Four cable connections of a 15 kV junction are tied together by this conductor, which is buried in moulded rubber for life. It carries 200 A continuously, and we want no more than 2 A/mm2. Four copper posts stand on its front face in a line at 101.6 mm centres, placed evenly about its middle. Each has a flat 18 mm shoulder and, below it, a peg 11.9 mm across and 6.5 mm long; they are to be brazed in. Rubber 10 mm thick or more must fit round it inside an earthed shell, which leaves room for a bar 25 mm wide, 14 mm thick and 330 mm long. Sharp live edges would overstress the rubber. The yearly quantity is 2,000.

Copper ETP is the plain choice for a conductor that only has to carry current and take braze. The post's shoulder sets the width: 18 mm of flat plus a 2 mm edge radius on each side makes 22 mm. The same radius runs round the ends, which are half circles about the outer posts, so no live edge is sharp.

At 10 mm thick the section is 217 mm2, or 0.9 A/mm2. The thickness also lets the cups stay blind. They are 7 mm deep and leave 3 mm of copper, so the back is smooth where it faces the earthed shell.

The cups are 12 mm across. That gives a brazing gap of 0.05 mm a side round the peg, and 0.5 mm under it for filler. A small chamfer eases the peg in.

Round-edged drawn bar is sawn to length; milling rounds the ends and makes the cups.

CAD program (CadQuery, mm):

```python
"""Bus bar."""

import cadquery as cq

POINTS, PITCH = 4, 101.6
SPAN = (POINTS - 1) * PITCH
POINT_X = [i * PITCH - SPAN / 2 for i in range(POINTS)]
BAR_W, BAR_T, BAR_R = 22, 10, 2
CUP_D, CUP_DEPTH, CUP_CHAMFER = 12, 7, 0.5  # blind, so that the bar's back stays smooth


def bar_form():
    return (
        cq.Workplane("XY")
        .slot2D(SPAN + BAR_W, BAR_W)
        .extrude(BAR_T)
        .faces("|Z")
        .edges()
        .fillet(BAR_R)  # no sharp live edge
    )


result = (
    bar_form()
    .faces(">Z")
    .workplane()
    .pushPoints([(x, 0) for x in POINT_X])
    .hole(CUP_D, CUP_DEPTH)
    .faces(">Z")
    .edges("%CIRCLE")
    .edges(cq.selectors.RadiusNthSelector(0))
    .chamfer(CUP_CHAMFER)
)
```
